One half of a prosthetic thumb's body, which houses its drive. Datum: root joint, x to the tip joint, z to the gripping side, y from the mid-plane.

- Closes on a 0.8 mm steel plate (face at y = 0.4), with the other half beyond it.
- 4 mm axles at x = 0 and 44. The second has a 7.5 mm flange inside, y = 5.15 to 5.75.
- Gear motor, 12 x 10 x 29.5 mm (10 in y): front at (22, -3.8), axis rising 8.5° toward the tip.
- On its front a plate, 12.8 x 12 x 1.5 mm, pushes toward the tip with 240 N, shared by both halves.
- Fixed arms (y = 2.6 to 4.1) and links (to 5.25) work beside the screw while the thumb turns from -10° to 50°. It needs a stop 3° past open.
- A 1.5 mm hex key must reach the screw's end from the root.
- Side plates at y = 7.8. A 1.2 mm wire runs from root to tip in a recess of theirs, and stands out of it to y = 7.5.
- 25 a year.

The inside is nearly all pockets, and 25 a year don't pay for a mould, so the half is printed in resin with its parting face down. The axles' holes are reamed.

It reaches y = 7.3, which leaves 0.5 mm to the side plates, but only 0.2 mm to the wire, so the half can't grow outward. The wall is then 2.25 mm beside the motor, but only 1.25 mm beside the drive's plate and 1.55 mm over the axle's flange.

The plate's pocket is larger than the motor's. The step between them, about 15 mm² in this half, takes 120 N, or 8 MPa. So the motor itself isn't pushed.

The arms move in a slot whose end is the stop, so no further piece is needed. A half-round groove leads the key to the screw.

The outline has a radius of 12.5 mm at the root and 9.8 mm at the tip. Five screws with sunk heads close the body; two of them stand in bosses on the underside. Eleven shallow grooves cross the gripping side.

The model, in build123d:

```python
"""Thumb shell."""

import cmath
import math
from build123d import *

HOME = 3
LINK_T = 1
THIN = 0.8
SCREW_D = 4
SLIDE_PLAY = 0.05
DRIVE_PLATE_W = 12
DRIVE_PLATE_H = 12.8
BULKHEAD = 1.5
MOTOR_W, MOTOR_H, GEARBOX_L, CAN_L, MOTOR_L = 12, 10, 9, 15, 29.5  # N20 gear motor with encoder
THUMB_ROOT, THUMB_RISE, THUMB_L, THUMB_FLEX = (18, 20.3), 37, 44, (-10, 50)
THUMB_HALF = 7.3
THUMB_R, THUMB_END_R = 12.5, 9.8
BODY_SCREWS = [(33.3, 8, 4), (48.9, 6.2, 5.6), (38, -9.3, 5.6), (3, -13, 5.6), (-9.8, -3, 5.6)]  # x, z, head's seat
BODY_BOSS = 1.9
BODY_DIMPLE = (50, -5.5)
CROSS_Z = 13.8
AXLE_D = 4
SCREW_OFFSET, SCREW_TILT = 7, 8.5
THUMB_CRANK = 8.3
THUMB_LINK_L = 5.4
THUMB_EYE = 5.2
THUMB_NUT, NUT_TOP, NUT_FOOT, NUT_COLLAR = 5, 3, 4, 3.8  # the nut's length and width, and its two sliding faces
ARM_Y = 2.6
ARM_T = 1.5
THUMB_LINK_Y = ARM_Y + ARM_T + 0.1
THUMB_PIN_END = THUMB_LINK_Y + LINK_T + 0.05
THUMB_SCREW_TIP, KEEPER_Z, SHIM_T = 4.2, -9.9, 0.2  # the shim is chosen from 0.1 to 0.5, for an end play under 0.1
THUMB_HUB_L = 4.5
THUMB_THRUST_D, THUMB_THRUST_H = 8, 3.5
THUMB_HUB = KEEPER_Z - BULKHEAD - SHIM_T - SLIDE_PLAY - THUMB_HUB_L
THUMB_MOTOR_Z = THUMB_HUB - THUMB_THRUST_H - BULKHEAD
RELEASE_HOLE = 2.5
STUB_Y, STUB_FLANGE, STUB_FLANGE_T = MOTOR_H / 2 + 0.15, 7.5, 0.6  # the motor lies between the two stub axles of the tip
THRUST_PLATE = 11.8
HUB_BUSH = 9.9
GLUE_GAP = 0.2
PLAY = 0.03
PRINTED_PLAY = PLAY - 0.01  # of a running bore in resin, before its reamer takes the last hundredth
PILOT = {1.7: 1.3, 2.2: 1.7, 2.9: 2.3}  # thread-forming screws in plastic
LOW = (Align.CENTER, Align.CENTER, Align.MIN)
HIGH = (Align.CENTER, Align.CENTER, Align.MAX)


def steps(first, last, count):
    return [first + (last - first) * k / (count - 1) for k in range(count)]


def turned(point, angle):
    p = complex(*point) * cmath.rect(1, math.radians(angle))
    return p.real, p.imag


def rounded(points, radius):
    """A closed outline with all its corners rounded."""
    with BuildSketch(mode=Mode.PRIVATE) as outline:
        with BuildLine():
            Polyline(*points, close=True)
        make_face()
        if radius:
            fillet(outline.vertices(), radius)
    return outline.sketch


def belt(circles):
    """The outline that a string takes round circles (x, y, radius), listed anticlockwise; a negative radius is a hollow."""
    touch = []
    for (x, y, r), (u, v, s) in zip(circles, circles[1:] + circles[:1]):
        way = complex(u - x, v - y)
        out = way / abs(way) * cmath.rect(1, -math.acos((r - s) / abs(way)))
        touch.append((complex(x, y) + r * out, complex(u, v) + s * out))
    xy = lambda p: (p.real, p.imag)
    with BuildSketch(mode=Mode.PRIVATE) as outline:
        with BuildLine():
            for (a, b), (c, _), (x, y, r) in zip(touch, touch[1:] + touch[:1], circles[1:] + circles[:1]):
                Line(xy(a), xy(b))
                if r:
                    TangentArc(xy(b), xy(c), tangent=xy(b - a))
        make_face()
    return outline.sketch


THUMB_DRIVE = Rot(0, -SCREW_TILT, 0) * Plane((0, 0, -SCREW_OFFSET), x_dir=(0, 0, 1), z_dir=(-1, 0, 0)).location


def thumb_outline():
    return belt([(0, 0, THUMB_R), (0, -1, 12.1), (20, -2.3, 10), (THUMB_L, 0, THUMB_END_R), (31, 22.3, -12)])


def on_screw(x, z):
    """A point of the drive's middle plane, in the thumb."""
    return turned((-z, x - SCREW_OFFSET), SCREW_TILT)


def in_bracket(point, flex=0):
    return tuple(a + b for a, b in zip(THUMB_ROOT, turned(point, THUMB_RISE + flex)))


def thumb_linkage(flex):
    """The thumb's drive at a flexion: x and z of the crank's studs, which stand still with the bracket, and of the nut."""
    x, z = turned((-THUMB_CRANK, 0), -flex)
    return (SCREW_OFFSET + x, z), (0, z - math.sqrt(THUMB_LINK_L**2 - (SCREW_OFFSET + x) ** 2))


def drive_boxes():
    """Height, width, from and to of the seats of thrust plate, motor plate and motor."""
    return [(THRUST_PLATE + 0.1, HUB_BUSH + 0.1, KEEPER_Z - BULKHEAD - 0.05, KEEPER_Z), (DRIVE_PLATE_H + 0.1, DRIVE_PLATE_W + 0.1, THUMB_MOTOR_Z, THUMB_MOTOR_Z + BULKHEAD + 0.1),
            (MOTOR_W + 0.1, MOTOR_H + 0.1, THUMB_MOTOR_Z - GEARBOX_L - CAN_L - 2.5, THUMB_MOTOR_Z)]


def drive_rounds():
    """Radius, from and to of the rooms of encoder magnet, thrust bearing and hub, the screw's tip, and the key."""
    return [(4.1, THUMB_MOTOR_Z - MOTOR_L - 0.3, THUMB_MOTOR_Z), (THUMB_THRUST_D / 2 + 0.15, THUMB_MOTOR_Z, KEEPER_Z - BULKHEAD), (SCREW_D / 2 + 0.3, KEEPER_Z, THUMB_SCREW_TIP + 0.5),
            (RELEASE_HOLE / 2, THUMB_SCREW_TIP, THUMB_R)]


def nut_way(play):
    end = thumb_linkage(THUMB_FLEX[1])[1][1] + THUMB_NUT / 2 + 0.3
    return rounded([on_screw(x, z) for x, z in ((-NUT_FOOT - play, end), (-NUT_FOOT - play, KEEPER_Z), (NUT_TOP + play, KEEPER_Z), (NUT_TOP + play, end))], 0)


def link_room():
    """The room that the crank's lobes and the links sweep."""
    eyes = [thumb_linkage(flex)[0] for flex in steps(THUMB_FLEX[1] + 2, 0, 6)] + [thumb_linkage(0)[1]]
    with BuildSketch(mode=Mode.PRIVATE) as room:
        add(belt([(*on_screw(*eye), THUMB_EYE / 2 + 0.25) for eye in eyes]))
        add(nut_way(0.15))
    return room.sketch


LEAD_WAY = [(20, 4.4), (29, 4.4), (29, 2.5), (45, 5), (45, 7.3), (36, 6), (20, 6)]
LEAD_EXIT, LEAD_PORT = (16.8, 5.2), (9.6, 3.4)  # it passes a JST SH plug of 9 x 2.8
THUMB_TIE = (25.3, -2, LEAD_EXIT[1])  # a tie on the lead lies in a pocket, and can't pass the way on either side of it


def thumb_half(side):
    """Half of the thumb's body; side 1 looks toward the little finger when the thumb is opposed."""
    face = lambda y: Plane.XZ.offset(-side * y)
    with BuildPart(mode=Mode.PRIVATE) as half:
        with BuildSketch(face(THIN / 2)):
            add(thumb_outline())
        extrude(amount=-side * (THUMB_HALF - THIN / 2))
        fillet(half.faces().sort_by(Axis.Y)[-1 if side > 0 else 0].edges(), 2.8)
        for x in steps(11, 29, 11):  # grip ribs
            top = THUMB_R - (THUMB_R - 10.3) * x / 30
            with BuildSketch(Plane.YZ.offset(x)):
                with Locations((0, 3 + x / 14)):
                    Rectangle(20, 15, align=(Align.CENTER, Align.MIN))
                RectangleRounded(2 * THUMB_HALF - 0.9, 2 * top - 1, 2.4, mode=Mode.SUBTRACT)
            extrude(amount=0.8, mode=Mode.SUBTRACT)
        for x, z, seat in BODY_SCREWS[2:4]:  # bosses on the underside
            with Locations(face(THIN / 2) * Pos(x, z)):
                Cylinder(BODY_BOSS, seat - THIN / 2, align=HIGH if side > 0 else LOW)
        with BuildSketch(face(0)):  # the torque arms sweep in a slot, and meet its end at the thumb's home
            for flex in (THUMB_FLEX[0] - HOME, THUMB_FLEX[1] + 3):
                with Locations(Rot(0, 0, -THUMB_RISE - flex) * Pos(-THUMB_ROOT[0], -THUMB_ROOT[1])):
                    add(arm_outline())
            with Locations((-1.2, -0.4)):
                Circle(ARM_R + 1.7)
            add(rounded([(0, 0), turned((5, 0), 10), turned((20, 0), 50), (0, 22), turned((22, 0), 135), turned((20, 0), 160)], 0))
        extrude(amount=-side * (ARM_Y + ARM_T + 0.2), mode=Mode.SUBTRACT)
        with BuildSketch(face(0)):
            add(link_room())
            Circle(SCREW_OFFSET - THUMB_EYE / 2 - 0.2, mode=Mode.SUBTRACT)
        extrude(amount=-side * (THUMB_PIN_END + 0.15), mode=Mode.SUBTRACT)
        for high, wide, a, b in drive_boxes():
            with Locations(THUMB_DRIVE * Pos(0, 0, a)):
                Box(high, wide, b - a, align=LOW, mode=Mode.SUBTRACT)
        for r, a, b in drive_rounds():
            with Locations(THUMB_DRIVE * Pos(0, 0, a)):
                Cylinder(r, b - a, align=LOW, mode=Mode.SUBTRACT)
        with Locations(face(0) * Pos(THUMB_L, 0)):  # seat of a stub axle's flange
            Cylinder((STUB_FLANGE + GLUE_GAP) / 2, 2 * (STUB_Y + STUB_FLANGE_T), mode=Mode.SUBTRACT)
        if side < 0:
            with BuildSketch(face(0)):
                add(rounded(LEAD_WAY, 0))
            extrude(amount=3.6, mode=Mode.SUBTRACT)
            with Locations(face(0) * Pos(THUMB_TIE[0], THUMB_TIE[2] - 0.7)):
                Box(3.7, 5.1, 5.8, align=LOW, mode=Mode.SUBTRACT)
            with BuildSketch(face(0)):
                with Locations(LEAD_EXIT):
                    RectangleRounded(*LEAD_PORT, 0.6)
            extrude(amount=THUMB_HALF, mode=Mode.SUBTRACT)
        with Locations(face(THUMB_HALF)):
            with Locations((0, 0), (THUMB_L, 0)):
                Hole((AXLE_D + PRINTED_PLAY) / 2)
            with Locations(BODY_DIMPLE):
                Cylinder(1.2, 2, mode=Mode.SUBTRACT)
            for x, z, seat in BODY_SCREWS:
                with Locations((x, z)):
                    Hole(0.95 if side > 0 else PILOT[1.7] / 2)
                    if side > 0:
                        Cylinder(1.7, 2 * (THUMB_HALF - seat), mode=Mode.SUBTRACT)
    return half.part


ARM_TAIL, ARM_R = (-3, CROSS_Z - 2.5, 26), 4.7  # back, bottom, top; round the axle
ARM_CRANK = in_bracket(on_screw(*thumb_linkage(0)[0]))


def arm_outline():
    x, z = THUMB_ROOT
    back, bottom, top = ARM_TAIL
    trunnion = in_bracket(on_screw(*thumb_linkage(THUMB_FLEX[1])[1]), THUMB_FLEX[1])
    return belt([(back + 1, bottom + 1, 1), (3, bottom + 1, 1), (8, z - 6, -2), (*ARM_CRANK, THUMB_EYE / 2), (*trunnion, -NUT_COLLAR / 2 - 0.3), (x, z, ARM_R), (8, z + 5.5, -2),
                 (3, top - 1, 1), (back + 1, top - 1, 1)])


with BuildPart() as shell:
    add(thumb_half(1))

result = shell.part
```
